Between a stacker's battery bay and its mast stands this wall, which holds the mast upright. With x from the centreline and z from the floor, it stands on a floor plate at z = 49, between side walls at x = ±428.7, and carries a deck at z = 982 on M6 screws at x = ±200 and ±380. The mast's M16 screws sit at x = ±220, z = 145 and 912; the upper two pull rearward with 12 kN each. A rib 60 deep runs across the front face, its underside at z = 940. Below it, a rail for the battery's rollers is welded on at z = 180 to 240, and a guide strip for the battery at z = 290 to 330. Legs pass at x = ±145 to ±245, up to z = 84. A 17 mm hose passes at x = 0, z = 80, and a sensor lead at x = 60, z = 75. A lock cam 45 long turns at the +x edge, z = 590, behind a keeper 92 high that reaches into the wall there from the mast's side. A cover takes M8 screws at z = 966, x = ±130 and ±320. The lead-acid battery needs air and gives off hydrogen. Yearly need: 60.

The upper mast screws set the layout. They pull 28 mm below the rib, so their 24 kN goes into the rib and on to the side walls. A 12.7 mm S355 plate, laser-cut, spreads it and is thick enough for M6 threads in its top edge, 14 mm deep, so the deck needs no brackets.

Air enters through 18 upright slots of 160 x 16 mm in two rows, between the mast screws and clear of the rib. The battery's guide strip covers 40 mm of each slot in the lower row, which leaves 120 mm open. Hydrogen collects at the top, so three notches 25 mm high are cut right under the deck, 350 mm wide together.

The legs pass through slots with 1 mm to spare on each side, for welding. The hose has an open notch 48 mm wide at the foot. The sensor lead gets a 30 mm hole for a grommet. A notch 110 mm high in the +x edge leaves the lock's cam room to turn, and clears its keeper by 9 mm above and below.

The model, in CadQuery:

```python
"""Rear wall, drawn lying flat: x from the centreline, y is the height above the floor, z runs forward from the face at the mast."""

import math
import cadquery as cq

T6 = 6.35
T13 = 12.7
T19 = 19.05
HALF = 435  # half the width of the stacker's body, over its side walls
SILL = 30
WALL_IN = HALF - T6
HATCH_LOCK = (852, 590)
BASE_TOP = SILL + T19
DECK_Z = 982
MAST_BOLTS = [(s * 220, z) for s in (-1, 1) for z in (145, 912)]
VENTS, VENT = [(32 * k, z) for k in range(-4, 5) for z in (350, 780)], (160, 16)  # air for the battery
GAS_VENTS, GAS_VENT_Z = [(-295, -225), (-105, 105), (225, 295)], 957  # let hydrogen out from right under the deck: 87 cm2 in all
ARCH_SCREWS = [(x, 966) for x in (-320, -130, 130, 320)]
DECK_SCREWS_X = (-380, -200, 200, 380)
FORK_X = 195
LEG_W = 100
LEG_Z = (19, 84)
HOSE_Z = (100, 80)
HOME_AT = (60, 1095)
HOME_WAY = (HOME_AT[0], 75)
SMALL_WAY_D = 30
PITCH = {3: 0.5, 4: 0.7, 5: 0.8, 6: 1, 8: 1.25, 10: 1.5, 12: 1.75, 16: 2}
TAP_DRILL = {3: 2.5, 4: 3.3, 5: 4.2, 6: 5, 8: 6.8, 10: 8.5, 12: 10.2, 16: 14}
CLEAR = {3: 3.4, 4: 4.5, 5: 5.5, 6: 6.6, 8: 9, 10: 11, 12: 13.5, 16: 17.5}
SIDES = (1, -1)


def tan(degrees):
    return math.tan(math.radians(degrees))


def span(x0, x1, y0, y1, radius=0):
    block = cq.Workplane("XY", origin=(x0, y0, 0)).box(x1 - x0, y1 - y0, T13, centered=False)
    return block.edges("|Z").fillet(radius) if radius else block


def tap(d, depth):
    """Blind tapped hole, drilled three pitches deeper."""
    drilled = depth + 3 * PITCH[d]
    drill_r = TAP_DRILL[d] / 2
    return (
        cq.Workplane("XY")
        .polyline([
            (0, 0),
            (d / 2, 0),
            (d / 2, -depth),
            (drill_r, -depth),
            (drill_r, -drilled),
            (0, -drilled - drill_r / tan(59)),
        ])
        .close()
        .revolve(360, (0, 0, 0), (0, 1, 0))
    )


slot = LEG_W / 2 + 1
plate = span(-WALL_IN, WALL_IN, BASE_TOP, DECK_Z)
for s in SIDES:
    plate = plate.cut(span(s * FORK_X - slot, s * FORK_X + slot, 0, LEG_Z[1]))
plate = plate.cut(span(HALF - 30, HALF + 30, HATCH_LOCK[1] - 55, HATCH_LOCK[1] + 55, 8))  # room for the battery door's cam
plate = plate.cut(span(-24, 24, 0, HOSE_Z[1] + 22, 10))
for vent in GAS_VENTS:
    plate = plate.cut(span(*vent, GAS_VENT_Z, DECK_Z + 20, 8))

plate = (
    plate.faces(">Z").workplane(origin=(0, 0, 0))
    .pushPoints([HOME_WAY]).circle(SMALL_WAY_D / 2).cutThruAll()
    .pushPoints(VENTS).slot2D(*VENT, angle=90).cutThruAll()
    .pushPoints(MAST_BOLTS).circle(CLEAR[16] / 2).cutThruAll()
    .pushPoints(ARCH_SCREWS).circle(8 / 2).cutThruAll()
)

for x in DECK_SCREWS_X:
    plate = plate.cut(tap(6, 14).translate((x, DECK_Z, T13 / 2)))

result = plate
```
